The door of our plasma asher has a round window, and this part holds it in.

Datum is the door plate's outer face, outward positive. The quartz pane, 110 mm across and 10 mm thick, lies flush with that face in a 111 mm seat, on an O-ring. A silicone cushion goes on top of it: 110 mm outside, 90 mm inside, 1 mm thick. Round the seat are six M4 threads on a 126 mm circle.

The part also houses a polycarbonate disc against ultraviolet, 96 x 3 mm. On its outer face lies a 1 mm metal screen against RF, under the same screws, whose heads are 2.2 mm high. The screen must be earthed to the door plate through this part. The door's sheet-metal skin begins at 21.5 mm and has an 84 mm opening, which must stay clear.

Under vacuum, air presses the pane inward with about 0.7 kN. Vented, only this part holds it. The door gets to about 70 °C. Thirty a year.

Glass must not feel the screws. So the ring, 140 mm outside, seats metal to metal on the door plate, and a recess of 111 mm, 0.8 mm deep, takes the 1 mm cushion. With the pane on its seat the cushion is squeezed by 0.2 mm, however hard the screws are tightened. That holds the pane when the door is vented; under vacuum the air does it.

The ring is 17 mm thick. This brings the screen close behind the skin's opening: with 1 mm of screen and 2.2 mm of screw head, 1.3 mm stays free.

In the outer face a recess of 97 mm, 3.2 mm deep, holds the ultraviolet disc loosely under the screen. Polycarbonate grows about 0.3 mm over 96 mm when it warms by 50 K, and it has 1 mm. The bore is 84 mm, like the opening.

It is turned from hollow 6061 bar, which saves boring out a solid one, and left bare so that it earths the screen. Six 4.5 mm holes pass the screws.

The part in CadQuery (millimetres):

```python
"""Window retainer."""

import cadquery as cq

CLEAR = {3: 3.4, 4: 4.5, 5: 5.5, 6: 6.6, 8: 9}
VIEW_D = 84
WINDOW_SEAT = 111
RETAINER_D = 140
RETAINER_T = 17
RETAINER_PCD = 126
CUSHION_SEAT = 0.8
UV_FILTER_SEAT = (97, 3.2)


ring = (
    cq.Workplane("XY")
    .circle(RETAINER_D / 2)
    .circle(VIEW_D / 2)
    .extrude(RETAINER_T)
)
window_seat = cq.Workplane("XY").circle(WINDOW_SEAT / 2).extrude(CUSHION_SEAT)
uv_filter_seat = (
    cq.Workplane("XY")
    .workplane(offset=RETAINER_T - UV_FILTER_SEAT[1])
    .circle(UV_FILTER_SEAT[0] / 2)
    .extrude(UV_FILTER_SEAT[1])
)
screw_holes = (
    cq.Workplane("XY")
    .polarArray(RETAINER_PCD / 2, 0, 360, 6)
    .circle(CLEAR[4] / 2)
    .extrude(RETAINER_T)
)

result = ring.cut(window_seat).cut(uv_filter_seat).cut(screw_holes)
```
